- Job: in the inlet of a diffusion pump, let gas through, carry a cone that hides the hot top nozzle, and stay cold enough to catch oil vapour.
- Depths are from the inlet's seal face.
- Fan-cooled flange: flat seat at 3.6 mm, between 50 and 54 mm diameter.
- Retaining ring: bore 49.4 mm, presses down on the part at 2.6 mm.
- Cone below: central flat about 11 mm across with a 3.1 mm hole, its top at 9.45 mm. It falls outward at 50 degrees to 35.5 mm across.
- Load: 11 N upward at the centre, from a spring under the cone.
- Flow: the jet takes 65 l/s and the port must keep 25 l/s, with some loss at the cone. An opening passes 11.6 l/s of air per cm².
- Users lift it out and wash it in solvent.
- 1,000 a year, which won't pay for press dies.

Eight 9 mm holes give 5.1 cm², or 59 l/s. In series with 65 l/s that makes 31 l/s, which leaves 6 l/s for the cone's loss. The webs between holes are about 1 mm at their narrowest; 10 mm holes would leave almost nothing. All the holes end within the cone's rim, so straight down they open onto the cone.

The dish is spun from 1 mm 3003-H14, which needs a mandrel and no die. The soft alloy takes inner bend radii of 2 and 3 mm and conducts heat well. The holes are drilled after forming, square to the 28 degree slope.

That slope drops the centre 5.85 mm, from the seat to the cone's flat. The 53.2 mm rim has 0.4 mm of play all round and rests on about 260 mm² of cooled flange. Its 1 mm thickness fills the space under the retaining ring. A 3.1 mm centre hole takes the rivet that holds the cone.

CAD program (CadQuery, mm):

```python
"""Baffle dish. Z points up, from the top of the central flat, 8.45 mm below the inlet's seal face."""

from math import cos, radians, sin, tan
import cadquery as cq

BAFFLE_T, BAFFLE_BEND, DISH_R, DISH_FLAT_R, DISH_BOWL_R, DISH_SLOPE = 1, 3, 26.6, 7, 18, 28
DISH_HOLES, DISH_HOLE_D, DISH_HOLE_R = 8, 9, 13
RIVET_HOLE = 3.1
DISH_DEPTH = (DISH_BOWL_R - DISH_FLAT_R) * tan(radians(DISH_SLOPE))

SIN, COS = sin(radians(DISH_SLOPE)), cos(radians(DISH_SLOPE))
INNER_BEND, OUTER_BEND = BAFFLE_BEND - BAFFLE_T, BAFFLE_BEND + BAFFLE_T

# bend centres: the lower one above the sheet, the upper one below it
setback = BAFFLE_BEND * tan(radians(DISH_SLOPE / 2))
x1, z1 = DISH_FLAT_R - setback, BAFFLE_BEND
x2, z2 = DISH_BOWL_R + setback, DISH_DEPTH - BAFFLE_BEND

dish = (
    cq.Workplane("XZ")
    .moveTo(RIVET_HOLE / 2, 0)
    .lineTo(x1, 0)
    .tangentArcPoint((x1 + BAFFLE_BEND * SIN, z1 - BAFFLE_BEND * COS), relative=False)
    .lineTo(x2 - BAFFLE_BEND * SIN, z2 + BAFFLE_BEND * COS)
    .tangentArcPoint((x2, DISH_DEPTH), relative=False)
    .lineTo(DISH_R, DISH_DEPTH)
    .lineTo(DISH_R, DISH_DEPTH - BAFFLE_T)
    .lineTo(x2, DISH_DEPTH - BAFFLE_T)
    .tangentArcPoint((x2 - INNER_BEND * SIN, z2 + INNER_BEND * COS), relative=False)
    .lineTo(x1 + OUTER_BEND * SIN, z1 - OUTER_BEND * COS)
    .tangentArcPoint((x1, -BAFFLE_T), relative=False)
    .lineTo(RIVET_HOLE / 2, -BAFFLE_T)
    .close()
    .revolve(360, (0, 0), (0, 1))
)

# holes square to the slope
hole_plane = cq.Plane(
    origin=(DISH_HOLE_R, 0, (DISH_HOLE_R - DISH_FLAT_R) * tan(radians(DISH_SLOPE))),
    xDir=(0, 1, 0),
    normal=(-SIN, 0, COS),
)
hole = cq.Workplane(hole_plane).circle(DISH_HOLE_D / 2).extrude(2 * BAFFLE_T, both=True)
for i in range(DISH_HOLES):
    dish = dish.cut(hole.rotate((0, 0, 0), (0, 0, 1), 360 / DISH_HOLES * (i + 0.5)))

result = dish
```
